- Job: meter oil from a sump to a spinning pick-up nozzle. The bearings it feeds want a trickle, under 1 ml/s.
- Datum: the sump's floor, heights upward. The floor is an aluminium plate with a Ø24 pocket, 3 mm deep, on the shaft's axis.
- The sump is Ø128 and holds 0.15 litre of perfluoropolyether oil.
- The nozzle's tip is Ø6, 3 mm up. It widens to the shaft's Ø12 end at 7 mm; at 20 mm the shaft steps out to Ø17.
- Shaft and nozzle turn at 18,000 rpm and stir the oil round them. They enter from above as the sump plate goes on.
- Sludge may settle on the floor.
- Yearly need: 500.

At rest the oil stands about 150,000 / 12,900 = 12 mm deep. The cup rises 18 mm above the floor, so oil cannot flood over its rim and must come through two Ø1 ports. These lie 7 mm up, clear of sludge and about 5 mm under the surface. Even without viscosity they pass at most 1.6 mm² × 0.3 m/s = 0.5 ml/s.

Inside, Ø18 leaves room round the nozzle. The stirred oil climbs the wall, so a 2 mm lip turns in at the top to Ø14, which clears the shaft by 1 mm all round.

The cup has no bottom of its own: the pocket closes it. Its Ø24.07 outside is pressed in, and since cup and plate are both aluminium the fit holds as they warm. It is turned from 6061 bar with a 3 mm wall, and the ports are drilled straight across in a jig.

The part in CadQuery (millimetres):

```python
"""Oil cup. Heights run upward from its foot, which stands in the pocket, 3 mm below the sump's floor."""

import cadquery as cq

METER_D = 1
METER_Z = 10
CUP_D = 24
CUP_FIT = 0.07
CUP_BORE = 18
CUP_H = 21
CUP_LIP = (14, 2)

r, lip, under = (CUP_D + CUP_FIT) / 2, CUP_LIP[0] / 2, CUP_H - CUP_LIP[1]
cup = (
    cq.Workplane("XZ")
    .polyline([
        (CUP_BORE / 2, 0),
        (r - 0.3, 0),
        (r, 0.8),
        (r, CUP_H),
        (lip, CUP_H),
        (lip, under),
        (CUP_BORE / 2, under),
    ])
    .close()
    .revolve(360, (0, 0, 0), (0, 1, 0))
)

# metering ports
ports = (
    cq.Workplane("XZ", origin=(0, 0, METER_Z))
    .circle(METER_D / 2)
    .extrude(CUP_D, both=True)
)

result = cup.cut(ports)
```
